Fixed body of a bench rotary stage. Origin: table axis at the mounting face; x toward the worm, y toward the motor, z up; mm.
- Upper bearing 42×7, underside z 36, thrust upward outside diameter 38.5.
- Cover: 48 spigot, 64 flange up to z 3.5, four M3 on a 55 circle at 45/145/225/315°.
- Worm carrier, z 9 to 35, enters from +x. It fills x 18–40 from y -34, and x 3–49.5 from y 21.5; adjusts ±0.5 in x.
- Carrier screws: M4×12 from above at x 14.5/44.5, y 25.5/37.5, on 1.5 plates; M3×8 from -y at x 20.5/37.5, z 15/29.
- Bridge 9.8×6 across the open side at y -11, M3 at z 5/38.
- M4 lock screw from -y at x 0, z 8.
- Table 71 across, underside z 45.5; M4 mounting screws pass beside it.
- 100 N down, 133 N along y. 300 a year.

The carrier has to slide in sideways and still be clamped squarely, so the base is a block of 6061-T6, 90 × 80.5 × 45 mm, milled with a pocket open on the +x side. At 300 a year a casting die isn't worth making.

The pocket is 26.1 mm high, 0.1 more than the carrier. The screws pull the carrier up against the roof through 5 mm slots, which give an M4 screw 0.5 mm each way. Notches 5.5 mm deep sink plates and screw heads, so they pass 0.5 mm under the table and leave 4.5 mm of roof.

A 48 mm chamber, open from below, takes the cover's spigot. Above it the 42 mm bearing seat ends in a lip of 38.5 mm bore, which takes the upward thrust on the outer ring alone.

Three mounting screws seat 4.5 mm up. Their heads end at 8.5 mm, under the pocket's floor at 8.9, so the carrier slides out of a bolted-down base.

The part in CadQuery (millimetres):

```python
"""Base."""

from math import cos, radians, sin, tan
import cadquery as cq

PITCH = {3: 0.5, 4: 0.7, 17: 1, 44: 1}
CLEAR = {3: 3.4, 4: 4.5}  # clearance holes
BREAK = 0.3  # broken edges
LEAD_IN = 0.5  # chamfers at seats and spigots
POINT = 118  # drill point
MODULE = 0.5
TEETH = 90
WORM_PD = 13
WHEEL_PD = MODULE * TEETH
AXIS_X, AXIS_Z = (WHEEL_PD + WORM_PD) / 2, 22  # the worm's axis
MAIN_OD = 42
MAIN_B = 7
UPPER_Z = 36
RING_CLEAR_D = 38.5  # what bears on a main outer ring stays outside this
BASE_LEFT, BASE_RIGHT, BASE_FRONT, BASE_BACK, BASE_H = -40, 50, -40, 37, 45
BASE_R = 8
NOSE_Y, NOSE_X, NOSE_R = 40.5, -7.5, 2  # the back steps out toward the bracket at 45 degrees
RAMP_R = 6  # inside corner at the foot of that step
MOUNT_HOLES = [(-29.5, -32), (-29.5, 32), (44, 0)]  # for M4 cap screws
MOUNT_CBORE = 8
MOUNT_SEAT = 4.5  # the heads lie under the pocket's floor, out of the drive's way
CHAMBER_D = 48  # gear chamber and register of the cover
RECESS_D, RECESS_H = 65, 3.5  # for the cover's flange
NOTCHES = [(9, 20), (38.5, BASE_RIGHT)]  # from x to x, one on each side of the worm
NOTCH_Y, NOTCH_DEPTH, NOTCH_R = 20, 5.5, 2
CLAMP_X, CLAMP_Y, CLAMP_PITCH = (14.5, 44.5), 31.5, 12  # middles of the clamp plates
CLAMP_SLOT = 5  # lets the carrier slide across for the mesh
END_PITCH_X, END_PITCH_Z = 17, 14  # screws into the carrier's far end
END_HOLE, END_CBORE, END_CBORE_DEPTH = 4, 6.5, 3.3
LOCK_Z, LOCK_ACCESS, LOCK_ACCESS_DEPTH = 8, 10, 6  # lock screw of the ring nut
CARRIER_H, BEAM_W = 26, 22
CARRIER_END = -34
HEAD_LEFT = -26
M3_TAPPED, M3_DRILLED = 7, 9
MESH_GAP, FLOOR_GAP, POCKET_R = 0.5, 0.1, 5
ROOF_Z = AXIS_Z + CARRIER_H / 2
FLOOR_Z = AXIS_Z - CARRIER_H / 2 - FLOOR_GAP
POCKETS = [(CARRIER_END, AXIS_X - BEAM_W / 2 - MESH_GAP), (13, AXIS_X + HEAD_LEFT - MESH_GAP)]  # from y, down to x
BRIDGE_Y = -11
BRIDGE_SLOT = 10
BRIDGE_T = 6
BRIDGE_SCREWS = (5, 38)
BRIDGE_X = BASE_RIGHT - BRIDGE_T
COVER_SCREW_CIRCLE, COVER_SCREW_ANGLES = 55, (45, 145, 225, 315)  # one is offset, so the lock hole lines up
COVER_SCREWS = [(COVER_SCREW_CIRCLE / 2 * cos(radians(a)), COVER_SCREW_CIRCLE / 2 * sin(radians(a))) for a in COVER_SCREW_ANGLES]


def turned(*corners):
    """Round piece about z, from the (diameter, height) corners of its half section."""
    return cq.Workplane("XZ").polyline([(d / 2, z) for d, z in corners]).close().revolve(360, (0, 0, 0), (0, 1, 0))


def point_length(d):
    return d / 2 / tan(radians(POINT / 2))


def facing(origin, way):
    """A place whose z points that way."""
    return cq.Location(cq.Plane(origin=origin, normal=way))


def tapped_hole(place, d, tapped, drilled):
    """Blind thread, with the tap drill's hole under it."""
    core = d - PITCH[d]
    hole = turned((0, 0), (d, 0), (d, -tapped), (core, -tapped), (core, -drilled), (0, -drilled - point_length(core)))
    return hole.val().moved(place)


def base_block():
    ramp_foot = NOSE_X - (NOSE_Y - BASE_BACK)
    corners = [(BASE_LEFT, BASE_FRONT, BASE_R), (BASE_RIGHT, BASE_FRONT, BASE_R), (BASE_RIGHT, NOSE_Y, 0),
               (NOSE_X, NOSE_Y, NOSE_R), (ramp_foot, BASE_BACK, RAMP_R), (BASE_LEFT, BASE_BACK, BASE_R)]
    block = cq.Workplane("XY").polyline([c[:2] for c in corners]).close().extrude(BASE_H)
    for x, y, radius in corners:
        if radius:
            block = block.edges(cq.selectors.NearestToPointSelector((x, y, BASE_H / 2))).fillet(radius)
    return block


base = base_block()

# Both notches, running out past the back and the worm's side
for left, right in NOTCHES:
    notch = (
        cq.Workplane("XY", origin=(left, NOTCH_Y, BASE_H - NOTCH_DEPTH))
        .box(right - left + (BASE_R if right == BASE_RIGHT else 0), NOSE_Y - NOTCH_Y + BASE_R, NOTCH_DEPTH, centered=False)
        .edges("|Z")
        .fillet(NOTCH_R)
    )
    base = base.cut(notch)
base = base.faces("<Z or >Z").edges().chamfer(BREAK)

# Cover recess, gear chamber, upper bearing seat and its lip
seat_top = UPPER_Z + MAIN_B
base = base.cut(
    turned((0, 0), (RECESS_D, 0), (RECESS_D, RECESS_H),
           (CHAMBER_D + 2 * LEAD_IN, RECESS_H), (CHAMBER_D, RECESS_H + LEAD_IN), (CHAMBER_D, UPPER_Z),
           (MAIN_OD + 2 * LEAD_IN, UPPER_Z), (MAIN_OD, UPPER_Z + LEAD_IN), (MAIN_OD, seat_top),
           (RING_CLEAR_D, seat_top), (RING_CLEAR_D, BASE_H), (0, BASE_H))
)
for x, y in COVER_SCREWS:
    base = base.cut(tapped_hole(facing((x, y, RECESS_H), (0, 0, -1)), 3, M3_TAPPED, M3_DRILLED))

# Mounting holes
base = (
    base.copyWorkplane(cq.Workplane("XY", origin=(0, 0, BASE_H)))
    .pushPoints(MOUNT_HOLES)
    .cboreHole(CLEAR[4], MOUNT_CBORE, BASE_H - MOUNT_SEAT)
)
base = (
    base.faces(">Z")
    .edges("%CIRCLE")
    .filter(lambda e: abs(2 * e.radius() - MOUNT_CBORE) < 1e-3)
    .chamfer(BREAK)
)

# Side pocket for the carrier, open toward the motor
for start, floor in POCKETS:
    pocket = (
        cq.Workplane("XY", origin=(floor, start, FLOOR_Z))
        .box(BASE_RIGHT - floor, NOSE_Y - start + 2 * POCKET_R, ROOF_Z - FLOOR_Z, centered=False)
        .edges("|X")
        .fillet(POCKET_R)
    )
    base = base.cut(pocket)

# Seat of the mesh bridge
base = base.cut(
    cq.Workplane("YZ", origin=(BRIDGE_X, BRIDGE_Y, 0))
    .slot2D(2 * BRIDGE_SCREWS[1] + BRIDGE_SLOT, BRIDGE_SLOT, 90)
    .extrude(BRIDGE_T)
)
for z in BRIDGE_SCREWS:
    base = base.cut(tapped_hole(facing((BRIDGE_X, BRIDGE_Y, z), (1, 0, 0)), 3, M3_TAPPED, M3_DRILLED))

# Slots through the roof for the clamp screws
base = base.cut(
    cq.Workplane("XY", origin=(0, NOSE_Y, ROOF_Z))
    .pushPoints([(x, 0) for x in CLAMP_X])
    .slot2D(2 * (NOSE_Y - CLAMP_Y + CLAMP_PITCH / 2) + CLAMP_SLOT, CLAMP_SLOT, 90)
    .extrude(BASE_H - ROOF_Z)
)

# Far end: the carrier's screws and the ring nut's lock screw
base = (
    base.copyWorkplane(cq.Workplane("XZ", origin=(AXIS_X, BASE_FRONT, AXIS_Z)))
    .rarray(END_PITCH_X, END_PITCH_Z, 2, 2)
    .cboreHole(END_HOLE, END_CBORE, END_CBORE_DEPTH, CARRIER_END - BASE_FRONT + POCKET_R)
)
base = (
    base.copyWorkplane(cq.Workplane("XZ", origin=(0, BASE_FRONT, 0)))
    .pushPoints([(0, LOCK_Z)])
    .cboreHole(4, LOCK_ACCESS, LOCK_ACCESS_DEPTH, -BASE_FRONT)  # M4
)

result = base
```
